On this plate a small saline bath with a live moth is set down, held and lifted off again, several times a day.

Datum is the midpoint between the bath's two locating dowels.
- Dowels 2 mm in diameter and 4 mm long, 4.3 mm to each side. They must be held tight here, and stand 2 mm up into the bath and 1 mm down into the tray's clearance holes.
- A 4 × 2 mm magnet in the bath's underside sits at the datum and should hold with about 3 N.
- The bath's foot is 14 mm wide and reaches 15.5 mm forward and 3.5 mm back. Above it the bath flares: its rim is 18.7 mm wide and reaches 6.5 mm back.
- The aluminium tray below is flat for 12.5 mm to each side and 16.5 mm forward. Behind, 14 mm are free.

Saline will spill. The user works under a microscope and wants a light surround that shows drips and fine wires. Three a year.

The magnet needs iron to pull on and the saline needs something that won't rust quickly. Ferritic stainless 430 is both; the usual 304 would hardly attract the magnet.

The dowels are 4 mm long, with 2 mm above and 1 mm below, so the plate is 1 mm thick. It is cut flat on the laser, and the two dowel holes are then drilled and reamed in a jig to 1.98 mm. That gives 0.02 mm of press. A laser-cut edge would not hold the size.

The outline is 23 × 24.5 mm, with 1 mm corner radii. It reaches 11.5 mm to each side of the datum, 16 mm forward and 8.5 mm back. It stays 1 mm inside the tray's flat on each side and 0.5 mm at the front.

The bath's rim sets that size, not its foot. A plate of 18 × 20 mm would carry the foot, with 2 mm to spare on each side and 0.5 mm at front and rear. But seen from above, the rim would stand up to 0.35 mm past it on each side and 2.5 mm behind, so a pale border would show only round the front. With the larger plate, 2 mm show beside and behind the rim, and 0.5 mm in front of the bath.

White paint gives the light surround. There are no screw holes: the plate is bonded to the tray, so no screw heads lie under the bath.

CAD program (CadQuery, mm):

```python
"""Seat plate. Front is -y and the underside lies on z = 0; the datum between the dowels is at x = 0, y = 9.5."""

import cadquery as cq

SIDES = -1, 1
THIN = 1.0
SEAT_WIDE, SEAT_Y = 23, (-6.5, 18)  # 2 show beside and behind the bath's flared rim
DOWEL_D = 2
DOWEL_X = 4.3
DOWEL_PRESS = 0.02
MAGNET_Y = 9.5
DOWELS = [(side * DOWEL_X, MAGNET_Y) for side in SIDES]


plate = (
    cq.Workplane("XY")
    .center(0, sum(SEAT_Y) / 2)
    .rect(SEAT_WIDE, SEAT_Y[1] - SEAT_Y[0])
    .extrude(THIN)
    .edges("|Z")
    .fillet(1)
)
bores = cq.Workplane("XY").pushPoints(DOWELS).circle((DOWEL_D - DOWEL_PRESS) / 2).extrude(THIN)

result = plate.cut(bores)
```
